One board is to drive all four motors of a quadcopter from a 22.2 V battery.

- Each motor has three phases and takes up to 45 A at its peak.
- Four M3 screws on a 30.5 mm square carry the board, through soft grommets that need 4 mm holes in a board 1.6 mm thick. Their flanges are 6.4 mm across.
- The metal deck is 3.1 mm below the board; another board is 6 mm above it.
- Two motors' leads arrive on the left and two on the right, six wires a side, at 3.9 mm pitch.
- The two battery leads, 4.4 mm across, arrive from aft, 2.7 mm either side of the middle.
- Ten thin wires link the board with the one above, by a plug under its front edge, where the deck has an opening. Four of them bring the throttle signals.
- Posts 5.5 mm across stand 12.25 mm out and 38.5 mm ahead of and behind the centre; the board must lie between them.
- Air moves through the open sides; 10,000 a year.

A three-phase motor needs six switching transistors, so four motors need 24. They fill the middle of an FR4 board as two blocks of twelve, each near the edge where its two motors' leads arrive, which keeps the heavy current paths short.

The board is 42 mm square and 1.6 mm thick. That leaves a strip beyond each block for six wires, which take about 23 mm at their pitch. Its corners are rounded to 3 mm.

A tab 12 mm wide stands out 4 mm at the rear, still 10.75 mm short of the posts, and gives the thick battery leads their own place. Smaller components lie in a row ahead of and behind the transistors, across the middle.

The eight control chips go underneath. At 0.9 mm high they leave 2.2 mm to the metal deck. The ten-way socket, 2.9 mm high, is soldered on under the front edge, over the deck's opening; the model leaves it out. The parts on top are 1 mm high, well within the 6 mm above. Four 4 mm holes take the grommets.

The model, in CadQuery:

```python
"""Speed controller. Four bridges of six transistors on top; processors and gate drivers below."""

import cadquery as cq

CORNERS = [(1, -1), (-1, -1), (-1, 1), (1, 1)]  # front left, front right, rear right, rear left
SIDES = (1, -1)
STACK = 30.5  # standard square of controllers
BOARD_T = 1.6
GROMMET_HOLE = 4
ESC_W = 42
ESC_TAB = (12, 4)
BOARD_R = 3


def pair(x, y):
    return [(side * x, y) for side in SIDES]


def four(x, y, middle=0):
    return [(i * x, middle + j * y) for i, j in CORNERS]


STACK_HOLES = four(STACK / 2, STACK / 2)

tab = (
    cq.Workplane("XY", origin=(0, ESC_W / 2, 0))
    .rect(ESC_TAB[0], 2 * ESC_TAB[1])
    .extrude(BOARD_T)
    .edges("|Z")
    .fillet(1)
)
esc = cq.Workplane("XY").rect(ESC_W, ESC_W).extrude(BOARD_T).edges("|Z").fillet(BOARD_R).union(tab)

for x, y in pair(8.6, 0):
    esc = esc.union(
        cq.Workplane("XY", origin=(x, y, BOARD_T)).rarray(5.4, 5.8, 3, 4).rect(4.9, 5.2).extrude(1)
    )
esc = esc.union(
    cq.Workplane("XY", origin=(0, 0, BOARD_T)).rarray(2.6, 30, 4, 2).rect(1.6, 3.2).extrude(1)
)
for x, y in pair(7, 0):
    esc = esc.union(
        cq.Workplane("XY", origin=(x, y, 0)).rarray(6, 10, 2, 2).rect(4, 4).extrude(-0.9)
    )

esc = esc.cut(
    cq.Workplane("XY").pushPoints(STACK_HOLES).circle(GROMMET_HOLE / 2).extrude(BOARD_T)
)

result = esc
```
